- Side plate of a climbing robot's hip. It joins the hip's axle to two leg links.
- Datum: hip axis, with x away from the foot, y along the body, z across from the hip's middle.
- Axle: 22 mm, pressed in at (0, 0).
- Link pins: 12 mm, pressed in at (-58, 41) and (-58, -41).
- A block between the two cheeks is held by one M8 screw, at (-35, -41) on one cheek and at its mirror image on the other.
- A belt pulley or a plain hub lies on the outer face: six M5 screws on a 35 mm circle, the first on the x axis. The pulley adds two 6 mm dowels at (0, ±17.5).
- Room: z = 41 to 50. Inside lies the cylinder's mount, outside the links.
- Peak loads: 140 N m from the pulley, about 2,500 N at each link pin.
- Two hips with two cheeks each: four a robot, eight a year.

The pulley's torque sets the thickness. Its two dowels carry 140 N m / (2 x 17.5 mm) = 4,000 N each. On 6 x 7 mm, between the seat's two lead-ins, that is 95 MPa, easy for 7075, and 8 mm of plate leaves 1 mm of the room for a washer beside the links.

The outline runs like a string round the holes: 27 mm radius at the axle, 10 mm at the M8 holes and 15 mm at the link pins. That leaves 9 mm of metal round each pin, or about 17 MPa at 2,500 N.

It is laser-cut and faced to thickness. A laser edge is too rough and tapered for a press fit, so axle, pin and dowel seats are reamed in one set-up, which also fixes their spacing.

The plate is symmetrical about x. Both M8 holes and both dowel seats are in every cheek, though no place uses all of them, so one part fits left and right on both hips.

The model, in build123d:

```python
"""Hip cheek. Its inner face, 41 from the hip's middle, lies on z = 0 here."""

from math import acos, atan2, cos, dist, radians, sin
from build123d import *

LEAD_IN = 0.5
CLEARANCE = {3: 3.4, 4: 4.5, 5: 5.5, 6: 6.6, 8: 9, 10: 11}
SHAFT_D = 22
HIP_DROP, LINK_GAP = 58, 82
CHEEK_T = 8
CHEEK_R = 27
CHEEK_EAR = 15
CHEEK_LOBE = 10
HIP_PCD = 35
HIP_DOWEL = 6
BRIDGE_SCREW_X = -35
SEAT_D = 12
UP = (Align.CENTER, Align.CENTER, Align.MIN)
CUT = Mode.SUBTRACT


def circle_of(count, pcd, start=0):
    return [(pcd / 2 * cos(radians(start + 360 * k / count)), pcd / 2 * sin(radians(start + 360 * k / count))) for k in range(count)]


def tangent(a, b):
    """The outward normal of the line that touches the circles a and b, each (x, y, r), going anticlockwise."""
    turn = atan2(b[1] - a[1], b[0] - a[0]) - acos((a[2] - b[2]) / dist(a[:2], b[:2]))
    return Vector(cos(turn), sin(turn))


def wrapped(circles):
    """The outline of a string drawn anticlockwise round circles (x, y, r)."""
    with BuildSketch() as outline:
        with BuildLine():
            for a, b, c in zip(circles[-1:] + circles, circles, circles[1:] + circles[:1]):
                arrive, leave = tangent(a, b), tangent(b, c)
                start, end = Vector(b[:2]) + arrive * b[2], Vector(b[:2]) + leave * b[2]
                TangentArc(start, end, tangent=(-arrive.Y, arrive.X))
                Line(end, Vector(c[:2]) + leave * c[2])
        make_face()
    return outline.sketch


def lead_in(d):
    """A chamfer on the mouth of a hole at the current places."""
    with Locations((0, 0, -LEAD_IN)):
        Cone(d / 2, d / 2 + LEAD_IN, LEAD_IN, align=UP, mode=CUT)


def cheek_blank():
    side = [(BRIDGE_SCREW_X, LINK_GAP / 2, CHEEK_LOBE), (-HIP_DROP, LINK_GAP / 2, CHEEK_EAR)]
    return wrapped([(0, 0, CHEEK_R), *side, *[(x, -y, r) for x, y, r in side[::-1]]])


CHEEK_PINS = [(-HIP_DROP, j * LINK_GAP / 2) for j in (1, -1)]
CHEEK_SCREWS = [(BRIDGE_SCREW_X, j * LINK_GAP / 2) for j in (1, -1)]
HIP_DOWELS = circle_of(2, HIP_PCD, 90)


def reamed_through(d, spots, thickness):
    with Locations(spots):
        Hole(d / 2)
        with Locations((0, 0, thickness), Rot(180, 0, 0)):
            lead_in(d)


with BuildPart() as cheek:
    extrude(cheek_blank(), CHEEK_T, dir=(0, 0, 1))
    reamed_through(SHAFT_D, [(0, 0)], CHEEK_T)
    reamed_through(SEAT_D, CHEEK_PINS, CHEEK_T)
    reamed_through(HIP_DOWEL, HIP_DOWELS, CHEEK_T)
    with Locations(CHEEK_SCREWS):
        Hole(CLEARANCE[8] / 2)
    with Locations(circle_of(6, HIP_PCD)):
        Hole(5 / 2)

result = cheek.part
```
